At the back of an indexing head, a thin slotted disc lies against a notched plate on the spindle. We need the part that clamps this disc and keeps chips out of the recess around it. It turns with the spindle.

All depths are measured rearward from the disc's rear face.
- The disc is 160.8 mm across. A central hub, 99.9 mm in diameter, stands 3 mm beyond it.
- Three M5 threads lie on a 120 mm circle, in the plate under the 3 mm disc.
- The body's recess is 164 mm in diameter and ends at 22 mm, where the machine table may lie.
- An indexing plunger comes in from the side as close as 73 mm to the axis, and reaches 1.5 mm behind the disc.
- Users remove the part with a hex key to change discs. 600 are needed yearly.

This part has two jobs at different diameters: clamping near the hub and closing the recess at its wall. The plunger lies between them, so the plate is stepped.

The front 2 mm is 138 mm across. That leaves 4 mm to the plunger's tip. Behind this step the rim widens to 163.7 mm, 0.5 mm clear of the plunger, and closes the recess to a gap of 0.15 mm. The gap keeps chips out without rubbing.

The 100 mm bore centres on the hub. At 9 mm total thickness there is room to sink the M5 heads: 3.5 mm of steel lies under each, and a 5 mm head ends 0.5 mm below the rear face.

Loads are slight, so C45 will do. Turning it from thick tube wastes less than cutting the 100 mm hole from solid. Then the three holes are counterbored and the plate is blackened.

The part in CadQuery (millimetres):

```python
"""Thrust plate."""

import cadquery as cq

EDGE = 0.5
CLEAR = {5: 5.5}
SUNK = {5: 10}

RECESS_D = 164
PLATE_HUB = (100, 9)
COVER_T = 9
COVER_PCD = 120
COVER_GRIP = 3.5
RIM_D = RECESS_D - 0.3  # its rim shuts the recess against chips
STEP_D, STEP_T = 138, 2

step = cq.Workplane("XY").circle(STEP_D / 2).extrude(STEP_T).edges("<Z").chamfer(EDGE)

plate = (
    cq.Workplane("XY", origin=(0, 0, STEP_T))
    .circle(RIM_D / 2)
    .extrude(COVER_T - STEP_T)
    .edges("%CIRCLE")
    .chamfer(EDGE)
    .union(step)
)

# Bore, edges broken
plate = (
    plate.faces(">Z")
    .workplane(origin=(0, 0, COVER_T))
    .hole(PLATE_HUB[0])
    .edges(cq.selectors.RadiusNthSelector(0))
    .chamfer(EDGE)
)

# Holes for cap screws, counterbored to the seat
result = (
    plate.faces(">Z")
    .workplane(origin=(0, 0, COVER_T))
    .polarArray(COVER_PCD / 2, 0, 360, 3)
    .cboreHole(CLEAR[5], SUNK[5], COVER_T - COVER_GRIP)
)
```
